This upright wall joins the floor and shelf of an equipment rack and carries live power electronics; four a year are needed. Heights are from the ground and widths from the vehicle's middle: the floor's top is at 164 mm and the shelf's underside at 326 mm, both 3 mm thick, each with two round-ended slots 3.2 mm wide and 27 mm long centred at ±42 mm. A 124 × 100 mm power board stands 12 mm off the wall, centred at height 217 mm, on M3 posts at ±56 and ±44 mm. Above it, around height 297 mm, sit either two motor controllers or a contactor (190 g), two fuses and a stop receiver, all with M3 threads. Cables must pass the board on both sides, and landings reach three times the weight.

The wall holds live terminals at battery voltage, so I choose phenolic laminate, which insulates. At four a year it is routed from 3 mm sheet without a tool.

It is 144 mm wide and fills the 162 mm between floor and shelf. Two 24 mm tabs at top and bottom enter the slots and are glued there. A round cutter cannot leave a sharp inner corner, so small reliefs at the tabs' roots let the wall seat fully.

A 92 × 78 mm window opens behind the board. Notches 68 mm high cut the sides in to 64 mm from the middle, just outside the board's edge at 62 mm, and the cables pass there. The board's four post holes lie above and below window and notches, in full material. One drilling pattern takes either set of equipment, so both ends of the vehicle use the same piece.

The part in build123d (millimetres):

```python
"""Battery bulkhead."""

from build123d import *

UPPER, LOWER = 345, 180  # heights of the cross tubes
CLEAR = {2.5: 2.9, 3: 3.4, 4: 4.5}  # clearance holes, ISO 273 medium
SHEET = 3  # the laminate plates of the inner frame
TOE_DROP = 16  # from a tube's axis down to its floor or shelf: the racks hang on the tubes, 5 mm clear of the moulded belly
FLOOR_TOP, TOP_FACE = LOWER - TOE_DROP, UPPER - TOE_DROP
FLOOR_Z, TOP_Z = FLOOR_TOP - SHEET, TOP_FACE - SHEET  # undersides of the floors and the shelves
BULKHEAD_W = 144
TAB_X = 42
TAB_W = 24
BOARD_Z = 217
BOARD_HOLES_AT = (56, 44)
TRACK_ESC = ((30, 50, 12), [(-50, 297), (50, 297)], [(0, -18), (0, 18)])
CONTACTOR = ((36, 56, 44), [(-10, 297)], [(0, -23), (0, 23)])
FUSE = ((60, 22, 44), [(41, 306)], [(-22, 0), (22, 0)])
COIL_FUSE = ((30, 12, 14), [(41, 286)], [(-10, 0), (10, 0)])
BOTH = (-1, 1)


def mirrored(x, y):
    return [(i * x, j * y) for i in BOTH for j in BOTH]


def holes_of(*boxes):
    return [(x + u, y + v) for _, places, holes in boxes for x, y in places for u, v in holes]


def bulkhead(windows, screws):
    """Stands between floor and shelf, with two tabs into each; y is the height in the vehicle."""
    with BuildPart() as plate:
        with BuildSketch():
            with Locations((0, (FLOOR_TOP + TOP_Z) / 2)):
                RectangleRounded(BULKHEAD_W, TOP_Z - FLOOR_TOP, 8)
                with Locations((-TAB_X, 0), (TAB_X, 0)):
                    Rectangle(TAB_W, TOP_FACE - FLOOR_Z)
                    with Locations(*mirrored(TAB_W / 2 + 2, (TOP_Z - FLOOR_TOP) / 2)):  # cutter reliefs at the tabs' roots
                        Circle(2, mode=Mode.SUBTRACT)
            for x, z, wide, high in windows:
                with Locations((x, z)):
                    RectangleRounded(wide, high, 6, mode=Mode.SUBTRACT)
        extrude(amount=SHEET / 2, both=True)
        with Locations(*screws):
            Hole(CLEAR[3] / 2)
    return plate.part


notches = [(side * (BULKHEAD_W / 2 + 6), BOARD_Z, 28, 68) for side in BOTH]  # the controllers' leads pass round the board
screws = [(x, BOARD_Z + z) for x, z in mirrored(*BOARD_HOLES_AT)] + holes_of(TRACK_ESC, CONTACTOR, FUSE, COIL_FUSE)

result = bulkhead([(0, BOARD_Z, 92, 78), *notches], screws)
```
